Coolant and chips must be kept out of the front bearings of a milling spindle that turns at up to 4,000 rpm, and this fixed ring is the first barrier. Measured forward from the bearing cap's front face, the cap has a 119 mm face, a pilot of 87.94 mm that stands 2 mm proud, and six holes for M5 screws on a 100 mm circle, two of them level with the axis; the screws go on into the body. A flinger of 86 mm diameter turns between 2.5 and 9 mm, and the 76 mm spindle nose begins at 9 mm; its cross slots end 19 mm ahead of the cap, so the ring must stay behind them. The spindle usually lies level, and 300 rings are needed a year.

Nothing may rub at 4,000 rpm, so the ring seals by narrow gaps. Its 76.6 mm bore leaves 0.3 mm round the nose over a length of 8 mm. At 18 mm long, it ends 1 mm short of the cross slots, so the gap runs on an unbroken cylinder.

Behind the gap the bore opens to 88 mm. That centres the ring on the cap's pilot and leaves 1 mm round the flinger, which throws out what gets past. A 4 mm drain at the lowest point lets it run off.

The front is a cone, so chips and coolant slide away. The six M5 heads sit in 9 mm counterbores, sunk below the cone, with 5 mm of steel under them. Six blind 4 mm holes in the front stop 2 mm short of the flinger's room, so they open no path.

Every working surface is round, so it is turned from C45 in one or two chuckings, drilled, and blackened against rust.

The model, in OpenSCAD:

```openscad
// Sealing ring. Z runs rearward from its front, so the cap's front face lies at z = 18; Y points up.

$fn = 192;

NOSE_D = 76;
CAP_D = 119;
CAP_CIRCLE = 100;
CAP_PILOT = 88;
RING_T = 18;

RING_CHAMFER = 0.5;
PILOT_CHAMFER = 0.4;
PIN_CIRCLE = 83;
eps = 0.01;

module sealing_ring() {
    rotate_extrude()
        polygon([
            // outside, from front to rear
            [(NOSE_D + 3) / 2, 0],
            [(CAP_D - 5) / 2, 6],
            [(CAP_D - 1) / 2, 8.5],
            [(CAP_D - 1) / 2, RING_T - RING_CHAMFER],
            [(CAP_D - 1) / 2 - RING_CHAMFER, RING_T],
            // inside, from rear to front
            [CAP_PILOT / 2 + PILOT_CHAMFER, RING_T],
            [CAP_PILOT / 2, RING_T - PILOT_CHAMFER],
            [CAP_PILOT / 2, 8],
            [(NOSE_D + 0.6) / 2, 8],
            [(NOSE_D + 0.6) / 2, 0]
        ]);
}

// Places like parts on a circle of diameter d.
module around(d, count) {
    for (k = [0 : count - 1])
        rotate([0, 0, 360 * k / count])
            translate([d / 2, 0, 0])
                children();
}

module ring_holes() {
    around(CAP_CIRCLE, 6)
        translate([0, 0, -eps])
            cylinder(d = 5.5, h = RING_T + 2 * eps);
}

module ring_seats() {
    around(CAP_CIRCLE, 6)
        translate([0, 0, -eps])
            cylinder(d = 9, h = 13 + eps);
}

module ring_pin_holes() {  // blind
    around(PIN_CIRCLE, 6)
        translate([0, 0, -eps])
            cylinder(d = 4, h = 6 + eps);
}

module ring_drain() {  // at the lowest point of the flinger's room
    translate([0, -(CAP_D - 1) / 2 - eps, 11.5])
        rotate([-90, 0, 0])
            cylinder(d = 4, h = 17 + eps);
}

difference() {
    sealing_ring();
    ring_holes();
    ring_seats();
    ring_pin_holes();
    ring_drain();
}
```
